- Lines the hole through which a starter rope leaves a plastic cover, so that the rope doesn't cut into the wall.
- Datum: bore axis and the wall's inner face.
- Wall: 3.5 mm thick, bore 6.5 mm, countersunk to 7.5 mm at the outer face. The inner face is flat round the bore.
- Rope: 3 mm polyamide braid, drawn through at 1 m/s or more. It turns here by up to 26°. At a full pull of 300 N it presses on the lip with 2 × 300 × sin 13° = 135 N.
- Handle: its flat shoulder stops on the wall's outer face. A funnel in it, 9.6 mm wide at the shoulder and narrowing to 3.6 mm at 2.5 mm depth, leaves room for whatever stands proud.
- It must stay put when the rope pulls outward or runs back.
- Damp sawdust; 10,000 starts.
- 100,000 a year.

The rope rubs on both mouths, so both must be hard, smooth and round. I draw an eyelet from 0.46 mm stainless 304 strip, which needs no plating that the rope could wear off.

The tube is 6.3 mm outside, to enter the 6.5 mm bore, and 5.4 mm inside, so the 3 mm rope runs freely. The inner end is a rolled head 13 mm across. Its rope side has a radius of 1.9 mm, and it spreads the rope's outward pull over the wall.

The outer end goes in straight and is then flared over the countersink. The rope meets a radius of about 1.5 mm there, with the cut edge turned away from it. The flare is 8.3 mm across and stands 0.46 mm proud, so it fits inside the handle's funnel and the shoulder still lands on the wall.

The part in FreeCAD (millimetres):

```python
"""Rope bushing. An eyelet with a rolled head, from the face that it bears on; after fitting, its other end is flared on a radius, edge away from the rope."""

import math
import FreeCAD as App
import Part
from FreeCAD import Vector

BUSH_D, BUSH_HEAD_D, BUSH_T = 6.3, 13, 0.46
MOUTH_WALL = 3.5
FLARE_R = 1
flared = True

r, curl, knee = BUSH_D / 2, (BUSH_HEAD_D - BUSH_D - 2 * BUSH_T) / 4, FLARE_R - MOUTH_WALL


def line(*points):
    return Part.LineSegment(*[Vector(x, 0, z) for x, z in points]).toShape()


def arc(*points):
    return Part.Arc(*[Vector(x, 0, z) for x, z in points]).toShape()


# outside of the barrel, from the rim of the head down
profile = [arc((r + 2 * curl, 0), (r + curl, curl), (r, 0))]

if flared:
    x, outer = r + FLARE_R, FLARE_R + BUSH_T
    c = math.cos(math.radians(45))
    end = knee
    profile += [
        line((r, 0), (r, knee)),
        arc((r, knee), (x - FLARE_R * c, knee - FLARE_R * c), (x, knee - FLARE_R)),
        line((x, knee - FLARE_R), (x, knee - outer)),
        arc((x, knee - outer), (x - outer * c, knee - outer * c), (r - BUSH_T, knee)),
    ]
else:
    end = knee - 2.2 * FLARE_R
    profile += [line((r, 0), (r, end)), line((r, end), (r - BUSH_T, end))]

# back up the bore and over the head
profile += [
    line((r - BUSH_T, end), (r - BUSH_T, 0)),
    arc((r - BUSH_T, 0), (r + curl, curl + BUSH_T), (r + 2 * curl + BUSH_T, 0)),
    line((r + 2 * curl + BUSH_T, 0), (r + 2 * curl, 0)),
]
result = Part.Face(Part.Wire(profile)).revolve(Vector(0, 0, 0), Vector(0, 0, 1), 360)
Part.show(result)
```
